Inner box of a delivery robot's goods bay, open toward −y. Origin: tower axis, top of the plate below; millimetres.

- Below: M4 threads at (±105, −15), (±40, −115), (±72, 55). Electronics hang under the plate.
- Above: a ceiling plate at z 278, with M4 threads at (±147, −80), (±147, 5).
- The door, inner radius 194, turns about the axis and crosses the mouth with a soft lip. Its running gear fills radii 132 to 197 up to z 23, and a gear 32 across stands at (95, −95).
- Under the mouth, a gutter between radii 191 and 198 catches drips. A pile seal, 7 high and reaching 4.5 out, sticks to the edge above it.
- Frame posts behind start at y 142.

It takes orders of 220 × 200 × 200 and 10 kg, on a loose tray 6 high. Food and drink get spilt, and staff wipe it daily. Build rate: 3,000 a year.

Spills and daily wiping call for one piece without joints, so it is injection moulded in ABS with 3 mm walls. It is moulded with its open top upward. The walls lean 1 degree, the rear corners have a 45 mm radius, and the floor's edge is rounded for the cloth. Its radius is 4 mm inside, as a cloth would leave dirt in one of 1 mm, and 7 outside, which keeps the wall even.

The floor's underside is at z 31, clear of the door's running gear. Six hollow feet reach down to the plate, all inside radius 132, and each swallows its M4 screw from above. The 10 kg comes to about 16 N a foot. Four tabs at the rim meet the ceiling plate.

The feet's wells come out in the floor, 12 mm wide and 31 deep. Left open, they would gather any spill that gets past the tray, where no cloth reaches, and it could seep past the screws to the electronics below. So once the screws are tight, each well is closed with a soft silicone plug, 12.5 mm across and 10 long, pushed in flush with the floor.

A slide forms the mouth, 254 mm wide at the sill and 262 at the top. The sill stands 6 mm above the floor, which keeps the tray in. From it a lip reaches out to radius 191 and turns down, so the seal has a face to stick to. The lip ends level with the gutter's inner wall; with the door open it is the seal, out to radius 195.5, that leads drips into the gutter. The lip spans 45 degrees to each side, as the sill, out to the end of the mouth's rounded edges, spans 44.3. With a lip of 39, drips over the last 17 mm at each end would miss the gutter and fall on the running gear. The seal has to be as long as the lip, so 300 mm is asked of the seal's designer. The lip is wider than the mouth, so outside the wall the slide is 271 mm wide, to form the top of the lip's ends. The mouth's upright edges are rounded 1.2 mm for the door's soft lip.

The part in CadQuery (millimetres):

```python
"""Liner.

Here z counts from the ground: the top of the plate below, the brief's z 0, is at BAY_TOP, 590.
Bearings are degrees about z, from -y toward +x.
"""

import math
import cadquery as cq

FAR = 300
CLEAR = {3: 3.4, 4: 4.5, 5: 5.5, 6: 6.6}  # ISO 273 clearance holes
WALL = 3
DRAFT = 1
WELL_D = 11  # sunk seats of M4 screws; a silicone plug closes each well
SILL_Z = 630
JAMB_ROUND = 1.2
PLATE_T = 4
BAY_Z = 586
ROOF_Z = 868
BAY_TOP = BAY_Z + PLATE_T
LINER_W, LINER_BACK_Y, LINER_R, LINER_CORNER, LINER_Z, MOUTH_W = 280, 120, 189, 45, 621, 262
LINER_FEET = [(-105, -15), (105, -15), (-40, -115), (40, -115), (-72, 55), (72, 55)]
LINER_TABS = [(x, y) for x in (-147, 147) for y in (-80, 5)]
SILL_R, SILL_H, SILL_T, SILL_HALF = 191, 7, 2, 45  # the sill's lip, which carries the seal and spans the whole sill


def lean(height, angle=DRAFT):
    return height * math.tan(math.radians(angle))


def screw_well(depth, wall):
    """A drafted well that stands on z = 0: its outside, or without a wall its hollow and screw hole."""
    r = WELL_D / 2 + wall
    foot = cq.Vector(0, 0, 0 if wall else WALL)
    well = cq.Workplane(obj=cq.Solid.makeCone(r, r + lean(depth), depth, foot))
    if not wall:
        well = well.union(cq.Workplane("XY").circle(CLEAR[4] / 2).extrude(WALL))
    return well


def liner_plan(z, sunk):
    """The liner's outline at a height, or one that lies so far inside it."""
    less = sunk + lean(ROOF_Z - z)
    return (
        cq.Sketch()
        .push([(0, LINER_BACK_Y - less - FAR)])
        .rect(LINER_W - 2 * less, 2 * FAR)
        .reset()
        .vertices(">Y")
        .fillet(LINER_CORNER - less)
        .reset()
        .circle(LINER_R - less, mode="i")
        .reset()
        .vertices("<Y")
        .fillet(16 - less)
        .reset()
    )


def liner_body(sunk=0):
    return (
        cq.Workplane("XY", origin=(0, 0, ROOF_Z + sunk))
        .placeSketch(liner_plan(ROOF_Z + sunk, sunk))
        .extrude(LINER_Z - ROOF_Z, taper=DRAFT)
        .faces("<Z")
        .edges()
        .fillet(WALL + 4 - sunk)  # 4 inside, for the cloth
    )


def arc_of(section, start, end):
    """A section (radius, z) turned from one bearing to another."""
    return (
        cq.Workplane("XZ")
        .polyline(section)
        .close()
        .revolve(end - start, (0, 0, 0), (0, 1, 0))
        .rotate((0, 0, 0), (0, 0, 1), start - 90)
    )


depth, root = LINER_Z - BAY_TOP + 1, LINER_R - lean(ROOF_Z - SILL_Z) - WALL / 2
outside, hollow = screw_well(depth, 2), screw_well(depth, 0)

tabs = (
    cq.Workplane("XY", origin=(0, 0, ROOF_Z))
    .pushPoints(LINER_TABS)
    .rect(18, 18)
    .extrude(-WALL)
    .edges("|Z")
    .fillet(1.5)
)
tab_holes = (
    cq.Workplane("XY", origin=(0, 0, ROOF_Z))
    .pushPoints(LINER_TABS)
    .circle(CLEAR[4] / 2)
    .extrude(-WALL)
)
liner = liner_body().union(tabs.cut(tab_holes)).cut(liner_body(WALL))

# the mouth, over a sill that keeps the tray in
half = (MOUTH_W - 8) / 2
mouth = (
    cq.Workplane("XZ", origin=(0, -FAR, 0))
    .polyline([
        (-half + lean(FAR), SILL_Z),
        (half - lean(FAR), SILL_Z),
        (half, SILL_Z + FAR),
        (-half, SILL_Z + FAR),
    ])
    .close()
    .extrude(-FAR)
)
liner = liner.cut(mouth)

# the jambs' upright edges, which start at the sill
liner = (
    liner.edges()
    .filter(lambda e: e.BoundingBox().zlen > 100 and e.BoundingBox().zmin > SILL_Z - 1)
    .fillet(JAMB_ROUND)
)

# the sill's lip
liner = liner.union(
    arc_of(
        [
            (root, SILL_Z),
            (root, SILL_Z - SILL_T),
            (SILL_R - SILL_T - 0.1, SILL_Z - SILL_T),
            (SILL_R - SILL_T, SILL_Z - SILL_H + 1),
            (SILL_R - lean(SILL_H), SILL_Z - SILL_H),
            (SILL_R, SILL_Z),
        ],
        -SILL_HALF,
        SILL_HALF,
    )
)

feet = cq.Workplane("XY", origin=(0, 0, BAY_TOP)).pushPoints(LINER_FEET)
liner = liner.union(feet.eachpoint(lambda loc: outside.val().moved(loc), True))
liner = liner.cut(feet.eachpoint(lambda loc: hollow.val().moved(loc), True))

result = liner
```
